On the right side of the robot's turret is a hand opening through which fitters reach the cables. It needs a cover.

Measured from the opening's centre, with x to the front and z up: the opening is 82 mm wide and 102 mm high, with 10 mm corner radii, in a flat cast pad. The pad has five M8 threads, at x = ±54 with z = ±62, and one more at x = −54, z = −6.

The cover keeps hands and weld spatter away from the cables. It carries no load and needn't seal, since the turret is open at the back. It will be taken off a few times in the machine's life, in a shop at 0 to 45 °C. Quantity: 1,000 a year.

With no load and no seal to make, a flat plate is enough. I use 3 mm S235 sheet, which stays flat under M8 screws and stands rough handling.

The plate is 134 × 154 mm with 8 mm corners, so it laps the opening by 26 mm on every side. The screw centres lie 13 mm from the nearest edges, which leaves 8.5 mm of metal beside each 9 mm hole. These holes give an M8 screw 1 mm of play, enough to take up the spread between cast pad and cut sheet.

Laser cutting makes outline and holes in one pass and needs no tool, so a later change costs nothing but a new file. There are no bends, threads or welds. Paint on all sides protects the mild steel.

The model, in CadQuery:

```python
"""Turret lid, seen from outside. Here x is the brief's x and y its z, but measured from the turret's swing axis and the floor:
the opening's centre lies at (193, 799). The face at z = 0 goes against the pad."""

import cadquery as cq

CLEAR = {4: 4.5, 5: 5.5, 6: 6.6, 8: 9, 10: 11, 12: 13.5, 16: 17.5, 20: 24}


def grid(us, vs):
    return [(u, v) for u in us for v in vs]


PANEL_T = 3
LID = (126, 260, 722, 876)
LID_SCREWS = [*grid((139, 247), (737, 861)), (139, 793)]

u0, u1, v0, v1 = LID

result = (
    cq.Workplane("XY", origin=(u0, v0, 0))
    .box(u1 - u0, v1 - v0, PANEL_T, centered=False)
    .edges("|Z")
    .fillet(8)
    .faces(">Z")
    .workplane(origin=(0, 0, 0))
    .pushPoints(LID_SCREWS)
    .hole(CLEAR[8])
)
```
